Two pivot nuts stand out from the side of a prosthetic hand, right under a silicone glove 1 mm thick. The glove moves over them with every grip and would wear through on their corners. We need something that covers each nut.

Both nuts are M3, 5.5 mm across flats and 2.4 mm high, and sit flat on a metal plate. Measured from that plate, the 3 mm stud ends at 2.9 mm. Keep the part under 6 mm high and 11 mm across, or it will show through the glove.

There is no load beyond the glove's pressure, but it must stay on when the glove is pulled off, and a fitter must be able to remove it by hand to reach the nut. Sweat and dust are present, and so is lithium grease, which the pivots behind the nuts run in. That makes 2,000 a year, two for each hand.

What wears the glove is a hard corner, so the cap is a smooth dome of soft nitrile rubber. It is 9.6 mm across and 5 mm high, with its steepest part down at the plate where the glove leaves it.

EPDM would stand up to sweat too, but not to the pivots' grease: it swells in mineral oil, and a swollen cap lets go of its nut. Nitrile bears both grease and sweat.

It holds by stretch alone. The hexagonal pocket is 5.1 mm across flats, 0.4 mm less than the nut, so the rubber grips all six sides and still pulls off by hand. The pocket is 2.5 mm deep for a 2.4 mm nut, which lets the rim reach the plate. Above it a round recess goes on to 3.3 mm and clears the stud's end at 2.9 mm. That leaves 1.7 mm of rubber at the crown and more than 1 mm over the nut's corners.

The cap is moulded, with the gate at its rim, where the mark lies against the plate and not under the glove.

CAD program (build123d, mm):

```python
"""Pivot cap, of soft nitrile rubber, which bears the pivots' grease."""

from build123d import *

DOME_D = 9.6
DOME_H = 5
NUT_AF = 5.5
NUT_H = 2.4
DOME_GRIP = 0.4  # the soft caps stretch so much over their nuts


def dome_body():
    with BuildPart() as dome:
        with BuildSketch(Plane.XZ):
            with BuildLine():
                TangentArc((0, DOME_H), (DOME_D / 2, 0.5), tangent=(1, 0))
                Polyline((DOME_D / 2, 0.5), (DOME_D / 2 + 0.02, 0), (0, 0), (0, DOME_H))
            make_face()
        revolve(axis=Axis.Z)
    return dome.part


def dome_room():
    with BuildPart() as room:  # grips an ISO 4032 M3 nut
        with BuildSketch():
            RegularPolygon((NUT_AF - DOME_GRIP) / 2, 6, major_radius=False)
        extrude(amount=NUT_H + 0.1)
        Cone(1.9, 1.8, NUT_H + 0.9, align=(Align.CENTER, Align.CENTER, Align.MIN))
    return room.part


with BuildPart() as cap:
    add(dome_body())
    add(dome_room(), mode=Mode.SUBTRACT)

result = cap.part
```
